A radiotherapy gantry hangs from an upright steel wall, and two side braces keep that wall from tipping toward the patient. Design the brace.

Coordinates start on the floor under the isocentre, y toward the stand, z up. The wall's rear face is at y = 1,730 and its top at z = 1,890. The foot plate's upper face is at z = 30. Each brace is centred at x = ±450.

An electrics panel lies against the braces' rear at y = 2,200. Its M8 screws enter at z = 1,030, 1,420 and 1,810, on the brace's centreline. A cable clamp sits on the side face at y = 1,880, z = 1,300, with two M5 screws 222 mm apart along y.

The pair takes a constant tipping moment of 30 kN m. Fitters must reach through from the side doors, at about z = 700 and z = 1,500. Twenty a year, indoors.

A brace loaded in its own plane wants to be a deep flat plate. I make it 470 mm deep and 1,820 high, from y = 1,730 to 2,200, laser-cut from 20 mm S235 and welded to wall and foot.

Twenty millimetres also gives the panel's M8 screws a tapped edge, with 6 mm of steel on each side of the thread.

Two windows 230 mm wide let hands through, from z = 500 to 950 and from 1,350 to 1,700. Strips of 130 and 110 mm remain in front and behind. At the lower window each brace carries 15 kN m on a second moment of 152 x 10⁶ mm⁴, which is about 24 MPa at the rear edge. Corners of 60 mm radius keep the windows from starting cracks.

The solid band between the windows takes the cable clamp's two M5 threads, tapped through.

CAD program (CadQuery, mm):

```python
"""Stand gusset."""

import math
import cadquery as cq

BAND_Y = 1880
BAND_HALF = 120
BAND_CLAMP_Z = 1300
BEAM_X = 450
SEAT_T = 30
ROOF_Z = 1900
SEAT_Y, GUSSET_X, GUSSET_T, GUSSET_Y, RACK_T = 1700, 440, 20, 2200, 4
PITCH = {3: 0.5, 4: 0.7, 5: 0.8, 6: 1, 8: 1.25, 10: 1.5, 12: 1.75, 16: 2, 20: 2.5}
TAP_DRILL = {3: 2.5, 4: 3.3, 5: 4.2, 6: 5, 8: 6.8, 10: 8.5, 12: 10.2, 16: 14, 20: 17.5}
DRILL_POINT = 118

RACK_THREAD, RACK_LENGTH = 8, 16
BAND_THREAD = 5


def plate(ys, zs):
    """A rectangle of y and z, as thick as the gusset."""
    return (
        cq.Workplane("YZ", origin=(GUSSET_X, sum(ys) / 2, sum(zs) / 2))
        .rect(ys[1] - ys[0], zs[1] - zs[0])
        .extrude(GUSSET_T)
    )


def blind_tap(origin, thread, depth):
    """A tapped hole running along -y from origin, with three pitches of drilled hole below."""
    r, core = thread / 2, TAP_DRILL[thread] / 2
    floor = depth + 3 * PITCH[thread]
    tip = floor + core / math.tan(math.radians(DRILL_POINT / 2))
    return (
        cq.Workplane("XY", origin=origin)
        .polyline([(0, -tip), (core, -floor), (core, -depth), (r, -depth), (r, 0), (0, 0)])
        .close()
        .revolve(360, (0, 0, 0), (0, 1, 0))
    )


def make_stand_gusset():
    piece = plate((SEAT_Y + SEAT_T, GUSSET_Y), (SEAT_T, ROOF_Z - 50))
    for zs in ((500, 950), (BAND_CLAMP_Z + 50, 1700)):
        piece = piece.cut(plate((SEAT_Y + 160, GUSSET_Y - 110), zs).edges("|X").fillet(60))

    rack_depth = RACK_LENGTH - RACK_T + 2 * PITCH[RACK_THREAD]
    for z in (1030, 1420, 1810):
        piece = piece.cut(blind_tap((BEAM_X, GUSSET_Y, z), RACK_THREAD, rack_depth))

    band_taps = (
        cq.Workplane("YZ", origin=(GUSSET_X, BAND_Y, BAND_CLAMP_Z))
        .pushPoints([(-(BAND_HALF - 9), 0), (BAND_HALF - 9, 0)])
        .circle(BAND_THREAD / 2)
        .extrude(GUSSET_T)
    )
    return piece.cut(band_taps)


result = make_stand_gusset()
```
